A servo motor sits deep in a round well of a robot's turret and needs a carrier between itself and the well's floor. Distances are along the motor axis from that floor, toward the motor.

- Well: 242 mm diameter. Its floor has a 76 mm locating bore with an O-ring, and six M8 threads on a 96 mm circle, first at 30°. Twelve M16 screw heads, 24 mm in diameter, stand 16 mm high on the floor, on a 196 mm circle.
- Motor: face at 68 mm; pilot 114.3 mm, 3 mm high; four M12 screws on a 200 mm circle, driven from the motor's side.
- Gear on the motor shaft: hub 55 mm in diameter, which passes right through. A 55 × 72 × 8 lip seal must keep the turret's grease off the motor.
- Motor mass 33 kg, centre about 180 mm behind its face, axis level. Peak torque 105 N m.
- Needed: 300 a year.

Everything that matters here is round and concentric: motor pilot, seal seat and locating spigot. So it is turned from 6061-T6 bar and then drilled, with no pattern to pay for.

A 230 mm flange, 22 mm thick, takes the motor's M12 screws and leaves 6 mm all round in the well. Behind it the body narrows to a 130 mm neck, which clears the M16 heads on the floor by 21 mm, saves weight and still surrounds the six M8 screws. An 8 mm long spigot of 75.96 mm centres it in the turret.

The M8 heads sink 9 mm into the floor of the motor's pilot recess. They are tightened first and the motor then covers them, so they need no room outside the neck. The overhung motor puts 324 N × 0.248 m = 80 N m on this joint, which is little for six M8.

The seal sits in a 72 mm bore behind the pilot. Beyond it a 60 mm bore clears the gear hub by 2.5 mm a side.

CAD program (build123d, mm):

```python
"""J2 motor flange, about the motor's axis, z.

The well's floor is at z = 118 and the motor's face at z = 50, so a distance from the floor toward the motor is 118 - z.
"""

from math import acos, cos, radians, sin, tan
from build123d import *

STOCK = 3
PITCH = {3: 0.5, 4: 0.7, 5: 0.8, 6: 1, 8: 1.25, 10: 1.5, 12: 1.75, 16: 2}
CLEAR = {3: 3.4, 4: 4.5, 5: 5.5, 6: 6.6, 8: 9, 10: 11, 12: 13.5, 16: 17.5}
FINE_PITCH = 1  # for fine threads; this part has none
PILOT_PLAY = 0.04


def polar(r, angle):
    return r * cos(radians(angle)), r * sin(radians(angle))


def ring(d, count, start=0):
    return [polar(d / 2, start + 360 * k / count) for k in range(count)]


MOTOR_180 = dict(frame=180, cap=140, length=368, flange=22, pilot=114.3, circle=200, screw=12, shaft=35, reach=79, key=(10, 8, 45), key_at=32)
SEAT_H = 4
WELL2_Y = 118
J2_MOTOR_Y = 50
J2_INPUT_SEAL = (55, 72, 8)
ADAPTER_SPIGOT = 76
ADAPTER_SCREWS = ring(96, 6, 30)


def down(z, x=0, y=0):
    return Plane((x, y, z), (1, 0, 0), (0, 0, -1))


def outline(points):
    """A face with corners (u, v), or (u, v, radius) where they are rounded."""
    if sum(a[0] * b[1] - a[1] * b[0] for a, b in zip(points, points[1:] + points[:1])) < 0:
        points = points[::-1]
    spots, runs = [Vector(p[0], p[1]) for p in points], []
    for k, p in enumerate(points):
        here = spots[k]
        if len(p) < 3:
            runs.append((here, None, here))
            continue
        a, b = (spots[k - 1] - here).normalized(), (spots[(k + 1) % len(spots)] - here).normalized()
        half = acos(a.dot(b)) / 2
        runs.append((here + a * (p[2] / tan(half)), here + (a + b).normalized() * (p[2] / sin(half) - p[2]), here + b * (p[2] / tan(half))))
    edges = []
    for (start, middle, end), following in zip(runs, runs[1:] + runs[:1]):
        if middle is not None:
            edges.append(Edge.make_three_point_arc(start, middle, end))
        if (following[0] - end).length > 1e-6:
            edges.append(Edge.make_line(end, following[0]))
    return upward(edges)


def upward(edges):
    face = Face(Wire(edges))
    return face if face.normal_at().Z > 0 else -face


def spin(at, points, mode=Mode.ADD):
    """Revolves the section (radius, height) about the normal of at."""
    revolve(Plane(at.origin, at.x_dir, -at.y_dir) * outline(points), Axis(at.origin, at.z_dir), mode=mode)


def turned(at, points):
    return Solid.revolve(Plane(at.origin, at.x_dir, -at.y_dir) * outline(points), 360, Axis(at.origin, at.z_dir))


def cut_all(at, spots, points):
    tool = turned(Plane.XY, points)
    add([tool.moved(at.location * Pos(*spot)) for spot in spots], mode=Mode.SUBTRACT)


MACHINED = []


def note(kind, at, **sizes):
    MACHINED.append(dict(kind=kind, at=at, **sizes))


def point(d, jig):
    return d / 2 / tan(radians(59 if jig else 70))


def drill(at, spots, d, depth, above=0.5, jig=False, ream=False):
    rough = round((d - 0.2) * 20) / 20 if ream else d
    note("drill", at, spots=spots, d=d, rough=rough, depth=depth, above=above, jig=jig, ream=ream)
    low = [(0, -depth - 2 - point(rough, jig)), (rough / 2, -depth - 2), (rough / 2, -depth)] if ream else [(0, -depth - point(d, jig))]
    cut_all(at, spots, [*low, (d / 2, -depth), (d / 2, above), (0, above)])


def counterbore(at, spots, d, depth, above=STOCK):
    note("flat", at, spots=spots, d=d, depth=depth, above=above)
    cut_all(at, spots, [(0, -depth), (d / 2, -depth), (d / 2, above), (0, above)])


def tap(at, spots, d, depth, above=0.5, jig=False, fine=False):
    pitch = FINE_PITCH if fine else PITCH[d]
    core, deep = round((d - pitch) * 10 + 0.01) / 10, depth + 2 * pitch
    note("tap", at, spots=spots, d=d, pitch=pitch, depth=depth, core=core, deep=deep, above=above, jig=jig)
    cut_all(at, spots, [(0, -deep - point(core, jig)), (core / 2, -deep), (core / 2, -depth), (d / 2, -depth), (d / 2, above), (0, above)])


def shaft_piece(outside, inside):
    spin(Plane.XY, [(d / 2, z) for d, z in outside + inside[::-1]])


ADAPTER_FLANGE = J2_MOTOR_Y + 22
ADAPTER_OUTSIDE = [(228, J2_MOTOR_Y), (230, J2_MOTOR_Y + 1), (230, ADAPTER_FLANGE - 1), (228, ADAPTER_FLANGE), (140, ADAPTER_FLANGE), (130, ADAPTER_FLANGE + 5), (130, WELL2_Y - 1), (128, WELL2_Y),
                   (ADAPTER_SPIGOT - PILOT_PLAY, WELL2_Y), (ADAPTER_SPIGOT - PILOT_PLAY, WELL2_Y + 7), (ADAPTER_SPIGOT - 2, WELL2_Y + 8)]
ADAPTER_SEAL_Y = J2_MOTOR_Y + 14
ADAPTER_INSIDE = [(MOTOR_180["pilot"] + 1, J2_MOTOR_Y), (MOTOR_180["pilot"], J2_MOTOR_Y + 0.5), (MOTOR_180["pilot"], J2_MOTOR_Y + SEAT_H), (J2_INPUT_SEAL[1] + 2, J2_MOTOR_Y + SEAT_H),
                  (J2_INPUT_SEAL[1], J2_MOTOR_Y + SEAT_H + 1), (J2_INPUT_SEAL[1], ADAPTER_SEAL_Y + J2_INPUT_SEAL[2]), (60, ADAPTER_SEAL_Y + J2_INPUT_SEAL[2]), (60, WELL2_Y + 8)]

with BuildPart() as flange:
    shaft_piece(ADAPTER_OUTSIDE, ADAPTER_INSIDE)
    drill(down(J2_MOTOR_Y + SEAT_H), ADAPTER_SCREWS, CLEAR[8], WELL2_Y - J2_MOTOR_Y - SEAT_H + 1)
    counterbore(down(J2_MOTOR_Y + SEAT_H), ADAPTER_SCREWS, 14, 9, above=0.5)
    tap(down(J2_MOTOR_Y), ring(MOTOR_180["circle"], 4, 45), 12, 26)

result = flange.part
```
